The top cover closes a micro servo's gear room and carries the servo on its frame. Datum: centre of its lower face; x toward the motor, z up.

- Output, x −6.6: 7 × 2 mm bearing from z 7.15, up to 180 N; 7.26 mm wheel, z 3.9 to 6.9; 4 mm shaft; horn above z 12.
- Pin A, 1.5 mm, x −1.65: top z 9.85, 135 N; 7.24 mm wheels to z 3.65, 3.81 mm pinion to z 7.
- Pin B, 1 mm, x 2.85: top z 5.15; 6.84 mm wheel to z 1.6, gear's end z 3.75.
- Body below: 23.2 × 9 mm, corner lips 1 mm high; four M1 screws, 1.85 mm heads, x ±10.55, y ±3.45.
- Frame: face z 0.7, grommets for 3.9 mm holes in 1.7 mm plate, x ±14.25.
- Label: 6.6 × 6.8 × 0.1 mm, x 5.1.

Width limit 9.4 mm. Dry use. Make 200,000 a year.

The bearing and the frame fixings belong in one piece, so the bearing's load reaches the frame without crossing a seam. Glass-filled nylon, PA6-GF30, is moulded with lugs 1.7 mm thick and open grommet holes.

An 8.95 mm turret leaves about 0.9 mm of wall round the bearing. A ledge above the outer ring takes a pull on the shaft. The turret blends into a 5.7 mm side boss over the tall pinion, and a keyhole-shaped cap covers both the bearing and pin A's end. Pin A bears on 2.5 mm of socket between chamfers: 135 / (2.5 × 1.5) = 36 MPa mean.

The turret would foul two screw heads, so scallops there thin its wall to 0.7 mm beside the bearing and to 0.48 mm below it, beside the output wheel. The label's recess leaves 0.3 mm over pin B's socket.

The four screw holes leave only 0.45 mm of skin outside them. That is thin to fill round a core in this grade, so they are drilled after moulding.

The model, in CadQuery:

```python
"""Top cover. Origin: middle of the upper seam."""

import math
import cadquery as cq

CASE_L, CASE_W, CASE_R = 23.2, 9.0, 0.9
TOP_H = 5.7
WALL = 0.8
DRAFT = 0.6
SLOPE = math.tan(math.radians(DRAFT))
EDGE_R = 0.2
FLOOR_R = 0.2
LEAD_IN, FINE_LEAD = 0.3, 0.15  # where walls are too thin for the first, both parts of a fit have the second
SCREW_X, SCREW_Y = 10.55, 3.45
HEAD_D = 1.85
HEAD_SEAT = 0.4
CLEAR_D = 1.1
BOSS_R = 1.0
CORNERS = [(sx, sy) for sx in (-1, 1) for sy in (-1, 1)]
SCREWS = [(sx * SCREW_X, sy * SCREW_Y) for sx, sy in CORNERS]
LUG_SPAN, LUG_W, LUG_T, LUG_Z, LUG_R, LUG_EDGE = 32.0, 8.1, 1.7, 0.7, 0.5, 0.1
LUG_PITCH, LUG_HOLE, LUG_SLOT = 28.5, 3.9, 2.3
TURRET_D, SIDE_BOSS_D, SHOULDER_Z, SHOULDER_R, BLEND_R = 8.95, 5.7, 9.3, 0.3, 0.4
SCALLOP_R = 1.0
CAP_D, TAIL_W, CAP_Z = 7.9, 2.7, 10.8
SHAFT_HOLE = 4.2
LABEL_X, LABEL_L, LABEL_W, LABEL_R, LABEL_T, LABEL_GAP = 5.1, 6.6, 6.8, 0.4, 0.1, 0.1
MARK_X, MARK_D, MARK_PIP = 9.3, 1.2, 0.5
ROOF_Z = TOP_H - LABEL_T - WALL
TURRET_BORE, SIDE_BORE = 7.65, 4.2
STAGES = [(0.2, 9, 35, 0.5), (0.2, 10, 35, 0.5), (0.2, 12, 33, 0.8), (0.2, 10, 35, 1.8), (0.3, 10, 23, 3.0)]
CENTRES = [module * (pinion + wheel) / 2 for module, pinion, wheel, _ in STAGES]
OUTPUT_X = -6.6
PIN_A_X = OUTPUT_X + CENTRES[4]
PIN_B_X = PIN_A_X + CENTRES[3]
PIN_A_D = 1.5
PIN_B_D = 1.0
PRESS, PIN_FLOAT = 0.01, 0.15  # pins and ball bearing in the case, light enough for glass-filled nylon; blind sockets shut the pins in, with end room
WHEEL_GAP, COLLAR_H = 0.25, 0.1
WHEEL_ROOM = 7.6  # the side walls are hollowed to this round the largest wheels
END_FLOAT = 0.15  # of each stack of two gears
END_PLAY = END_FLOAT / 3  # at each thrust face of a stack
DECK_Z, PAD_H = -0.8, 0.05  # the body's gear deck
WHEEL_Z = [DECK_Z + PAD_H + END_PLAY + WHEEL_GAP * k + sum(stage[3] for stage in STAGES[:k]) for k in range(4)]
PAD_B_D = PIN_B_D + 2 * WALL
PIN_B_BOSS_Z = WHEEL_Z[3] + STAGES[3][3] + COLLAR_H + END_PLAY
SOCKET_SKIN = 0.3  # over pin B, under the label
BEARING_D = 7.0
BEARING_W = 2.0
OUTER_RING_D = 6.1
RING_CHAMFER = 0.1
OUTPUT_Z = WHEEL_Z[3] + STAGES[3][3] + WHEEL_GAP  # underside of the output wheel
BEARING_Z = OUTPUT_Z + STAGES[4][3] + WHEEL_GAP
PIN_A_BOSS_Z = OUTPUT_Z + STAGES[4][3] + COLLAR_H + END_PLAY
PIN_A_TOP, PIN_B_TOP = CAP_Z - WALL - PIN_FLOAT, TOP_H - LABEL_T - SOCKET_SKIN - PIN_FLOAT


def level(z, x=0.0):
    return cq.Workplane("XY", origin=(x, 0, z))


def case_outline():
    return cq.Sketch().rect(CASE_L, CASE_W).vertices().fillet(CASE_R)


def corner_blocks(radius):
    """The four corners, each out from a round of this radius about its screw."""
    size = 4 * radius
    return (
        cq.Sketch()
        .push([(sx * (SCREW_X + radius), sy * (SCREW_Y + radius)) for sx, sy in CORNERS])
        .rect(size, size)
        .reset()
        .vertices()
        .fillet(radius)
    )


def gear_room():
    """The inside of the case, between its walls and screw bosses."""
    bosses = level(0).placeSketch(corner_blocks(BOSS_R)).extrude(ROOF_Z, taper=-DRAFT)
    return (
        level(0)
        .rect(CASE_L - 2 * WALL, CASE_W - 2 * WALL)
        .extrude(ROOF_Z, taper=DRAFT)
        .cut(bosses)
        .faces(">Z")
        .edges()
        .fillet(FLOOR_R)
    )


drilled = True

cover = level(0).placeSketch(case_outline()).extrude(LUG_Z)
cover = cover.union(
    level(LUG_Z)
    .placeSketch(case_outline())
    .extrude(TOP_H - LUG_Z, taper=DRAFT)
    .faces(">Z")
    .edges()
    .fillet(EDGE_R)
)

# turret over the output wheel, blended into the side boss over the last pinion
towers = (
    cq.Sketch()
    .push([(OUTPUT_X, 0)])
    .circle(TURRET_D / 2)
    .reset()
    .push([(PIN_A_X, 0)])
    .circle(SIDE_BOSS_D / 2)
    .reset()
    .clean()
    .vertices(">Y or <Y")
    .fillet(BLEND_R)
)
cover = cover.union(
    level(LUG_Z)
    .placeSketch(towers)
    .extrude(SHOULDER_Z - LUG_Z, taper=DRAFT)
    .faces(">Z")
    .edges()
    .fillet(SHOULDER_R)
)

# scallops in the turret that let the two screws beside it pass
for x, y in SCREWS:
    if x < 0:
        height = SHOULDER_Z - TOP_H
        cover = cover.cut(cq.Solid.makeCone(SCALLOP_R, SCALLOP_R + height * SLOPE, height, cq.Vector(x, y, TOP_H)))

# keyhole cap over the bearing and the end of pin A
cap_h = CAP_Z - SHOULDER_Z + WALL
keyhole = (
    level(SHOULDER_Z - WALL, OUTPUT_X)
    .circle(CAP_D / 2)
    .extrude(cap_h)
    .union(
        level(SHOULDER_Z - WALL, (OUTPUT_X + PIN_A_X) / 2)
        .slot2D(PIN_A_X - OUTPUT_X + TAIL_W, TAIL_W)
        .extrude(cap_h)
    )
    .edges("|Z")
    .edges("<X")
    .fillet(EDGE_R)
    .faces(">Z")
    .edges()
    .fillet(EDGE_R)
)
cover = cover.union(keyhole)

# mounting lugs with open holes for rubber grommets
lugs = (
    level(LUG_Z)
    .rect(LUG_SPAN, LUG_W)
    .extrude(LUG_T)
    .edges("|Z")
    .fillet(LUG_R)
    .faces(">Z")
    .workplane()
    .rarray(LUG_PITCH, 1, 2, 1)
    .hole(LUG_HOLE)
    .rarray(LUG_SPAN, 1, 2, 1)
    .rect(LUG_SPAN - LUG_PITCH, LUG_SLOT)
    .cutThruAll()
)
cover = (
    cover.union(lugs)
    .edges()
    .filter(lambda e: abs(e.Center().z - LUG_Z - LUG_T) < 1e-4 and abs(e.Center().x) > CASE_L / 2 + LUG_EDGE)
    .fillet(LUG_EDGE)
)

# label recess, round moulding mark, seats for the screw heads
cover = cover.cut(
    level(TOP_H, LABEL_X)
    .rect(LABEL_L + 2 * LABEL_GAP, LABEL_W + 2 * LABEL_GAP)
    .extrude(-LABEL_T)
    .edges("|Z")
    .fillet(LABEL_R + LABEL_GAP)
)
cover = cover.cut(level(TOP_H, MARK_X).circle(MARK_D / 2).circle(MARK_PIP / 2).extrude(-LABEL_T))
cover = cover.cut(level(TOP_H).placeSketch(corner_blocks(HEAD_D / 2 + 0.05)).extrude(-HEAD_SEAT))

# gear room
cover = cover.cut(gear_room())
for x, d, height in ((OUTPUT_X, TURRET_BORE, PIN_A_BOSS_Z), (PIN_A_X, SIDE_BORE, PIN_A_BOSS_Z), (PIN_A_X, WHEEL_ROOM, PIN_B_BOSS_Z + WHEEL_GAP)):
    cover = cover.cut(cq.Solid.makeCone(d / 2, d / 2 - height * SLOPE, height, cq.Vector(x, 0, 0)))

# bearing seat in the turret's full wall, under the cap; the cap is cored over the inner ring
seat = (BEARING_D - PRESS) / 2
bearing_mouth = level(PIN_A_BOSS_Z, OUTPUT_X)
cover = (
    cover.cut(bearing_mouth.circle(seat).extrude(BEARING_Z + BEARING_W - PIN_A_BOSS_Z))
    .cut(
        cq.Solid.makeCone(
            seat + LEAD_IN - RING_CHAMFER, seat, LEAD_IN - RING_CHAMFER, cq.Vector(OUTPUT_X, 0, PIN_A_BOSS_Z)
        )
    )
    .cut(bearing_mouth.circle(OUTER_RING_D / 2 - 0.2).extrude(CAP_Z - WALL - PIN_A_BOSS_Z))
    .cut(bearing_mouth.circle(SHAFT_HOLE / 2).extrude(CAP_Z))
)

# sockets for the upper ends of the gear pins; the cover finds pin A, the bearing, pin B and the lips one after the other
cover = cover.union(level(PIN_B_BOSS_Z, PIN_B_X).circle(PAD_B_D / 2).extrude(ROOF_Z - PIN_B_BOSS_Z))
for x, d, mouth, end in ((PIN_A_X, PIN_A_D, PIN_A_BOSS_Z, PIN_A_TOP), (PIN_B_X, PIN_B_D, PIN_B_BOSS_Z, PIN_B_TOP)):
    socket = (d - PRESS) / 2
    cover = cover.cut(level(mouth, x).circle(socket).extrude(end - mouth + PIN_FLOAT))
    cover = cover.cut(cq.Solid.makeCone(socket + FINE_LEAD, socket, FINE_LEAD, cq.Vector(x, 0, mouth)))

# screw holes; glass-filled nylon doesn't fill the skins round cores, so they are drilled
if drilled:
    cover = cover.cut(level(0).pushPoints(SCREWS).circle(CLEAR_D / 2).extrude(TOP_H))

result = cover
```
